- The spare gauge port of a vacuum oven: a straight passage from the chamber's back wall to a KF25 flange outside the cabinet.
- Datum: the inner face of the back wall, which is stainless 304, 2.5 mm thick.
- The rear cover's outer face is at 72.6 mm. Wool and covers are pushed on from behind, and their smallest hole is 41 mm.
- Flange to ISO 2861 KF25: 40 mm outside, 15° back taper, recess for a 26 mm centring ring.
- The hinged clamp's jaws reach 6 mm forward of the flange's face. Fingers must get round it to work its wing nut.
- The wall runs above 200 °C; the flange's FKM O-ring should stay cooler.
- 0.013 mbar inside. Air presses the blank on with 0.101 N/mm² x 855 mm² = 86 N, over the O-ring's middle circle of 33 mm. The tube, 28 mm outside, bears 0.101 N/mm² x 616 mm² = 62 N of it; the air behind the flange bears the rest.
- 400 a year.

Flange and tube are one piece, turned from stainless 304 bar. That wastes metal, but leaves a single weld that could leak, at the chamber's wall.

The stub is 102 mm long. Its face then stands 29.4 mm behind the cover, which leaves 23 mm between the cover and the clamp's jaws for fingers. The length also helps the O-ring: heat must travel along a tube only 2 mm thick, and the last part lies in room air. The seal's temperature is still to be tested.

The tube is 28 mm outside and 24 mm in bore. For strength less would do, as 62 N on 163 mm² is 0.4 MPa; but 2 mm welds well to a 2.5 mm wall.

The 40 mm flange passes the 41 mm hole in the wool. Its rim is 3 mm thick ahead of the taper. The recess, 26.2 mm wide and 2.5 deep, is cut in the same chucking as the sealing face, so the two run true.

The part in OpenSCAD (millimetres):

```openscad
// KF stub. z = 0 is the flange's face, and z runs out of the chamber; the back wall's inner face is at z = -102.
// MOUTH_Y, BACK_Y and KF_Y are depths from the cabinet's front.

$fn = 96;

BORE_DEPTH = 304;
MOUTH_Y = 48;
BACK_Y = MOUTH_Y + BORE_DEPTH;
KF_Y = 454;
KF_D = 40;
KF_TUBE = 28;
KF_BORE = 24;
KF_RECESS = 26.2;
KF_RIM = 3;
KF_SLOPE = tan(15);
KF_RECESS_DEPTH = 2.5;

rim = KF_D / 2;
tube = KF_TUBE / 2;
length = KF_Y - BACK_Y;

// Half section (radius, height) of a turned piece, revolved about z.
module turned(points) {
    rotate_extrude() polygon(points);
}

turned([
    [KF_BORE / 2, -KF_RECESS_DEPTH],
    [KF_RECESS / 2, -KF_RECESS_DEPTH],
    [KF_RECESS / 2, 0],
    [rim, 0],
    [rim, -KF_RIM],
    [tube, -KF_RIM - (rim - tube) * KF_SLOPE],
    [tube, -length],
    [KF_BORE / 2, -length]
]);
```
